Each of a robot's four larger joints reads its output angle from a magnetic code ring at the end of a hollow shaft. Design the hub that holds the ring; 1,200 a year.

Datum is the ring's reading face. The ring is 4 mm thick with a 37 mm bore, and a shim of about 0.3 mm behind it, 37 x 47 mm, sets its gap. The shaft is 30 mm in diameter and ends 9 mm from the datum. It has a small conical spot in its side, 2 mm from the end. A plastic cable sleeve sits in the shaft with a 1 mm rim on its end; the hub has to keep it in, and its 26.8 mm neck must pass. A fixed plate lies 12.6 mm from the datum.

The hub comes off whenever the electronics are changed, and the joint's zero has to survive that.

To survive removal, the zero must be held by shape and not by a mark. An M3 thread crosses the wall 7 mm from the datum, in line with the shaft's spot. A cone-point screw in it pulls the hub to the same angle and height every time.

The bore is 30.04 mm, a close slip on the shaft, and 10 mm deep. There a lip narrows it to 27 mm, which traps the sleeve's rim against the shaft's end and lets its neck through. The whole hub is 11 mm high and so stays 1.6 mm under the plate.

Outside, a 36.94 mm seat leaves a thin glue line for the ring, and a 39 mm shoulder at 4.3 mm backs the shim. The wall there is about 4.5 mm, enough for the thread.

All of it is round, so it is turned from 6061 bar, which doesn't disturb the ring's field, and tapped in a jig.

The part in CadQuery (millimetres):

```python
"""Arm encoder hub. Carries the output's code ring on its shim, and keeps the cable sleeve in. It comes off for a change of board or motor, and its cone point finds the zero again."""

import cadquery as cq

SLIP = 0.04
BOND = 0.06
THIN_LEAD_IN = 0.3
SHIM_T = 0.3
RING_H = 4
SLEEVE_SEAT = 1
SLEEVE_RIM = 1
RING_HUB_GRIP = 9
RING_HUB_LIP = 1
ZERO_FROM_END = 2

tube_d = 30
tube_bore = 26
ring_seat = 37

lip = RING_HUB_GRIP + SLEEVE_RIM
top = lip + RING_HUB_LIP
shoulder = RING_H + SHIM_T
c = THIN_LEAD_IN

seat_r = (ring_seat - BOND) / 2
rim_r = (ring_seat + 2) / 2
tube_r = (tube_d + SLIP) / 2
sleeve_r = (tube_bore + SLEEVE_SEAT) / 2

# Radius and height, to be revolved about z.
outside = [
    (seat_r - c, 0),
    (seat_r, c),
    (seat_r, shoulder),
    (rim_r - c, shoulder),
    (rim_r, shoulder + c),
    (rim_r, top - c),
    (rim_r - c, top),
]
bore = [
    (tube_r + c, 0),
    (tube_r, c),
    (tube_r, lip),
    (sleeve_r + c, lip),
    (sleeve_r, lip + c),
    (sleeve_r, top - c),
    (sleeve_r + c, top),
]

hub = (
    cq.Workplane("XZ")
    .polyline(outside + bore[::-1])
    .close()
    .revolve(360, (0, 0, 0), (0, 1, 0))
)

encoder_hub_hole = (
    cq.Workplane("YZ", origin=(-ring_seat / 2 - 1, 0, RING_HUB_GRIP - ZERO_FROM_END))
    .circle(3 / 2)
    .extrude((ring_seat - tube_d) / 2 + 1.3)
)

result = hub.cut(encoder_hub_hole)
```
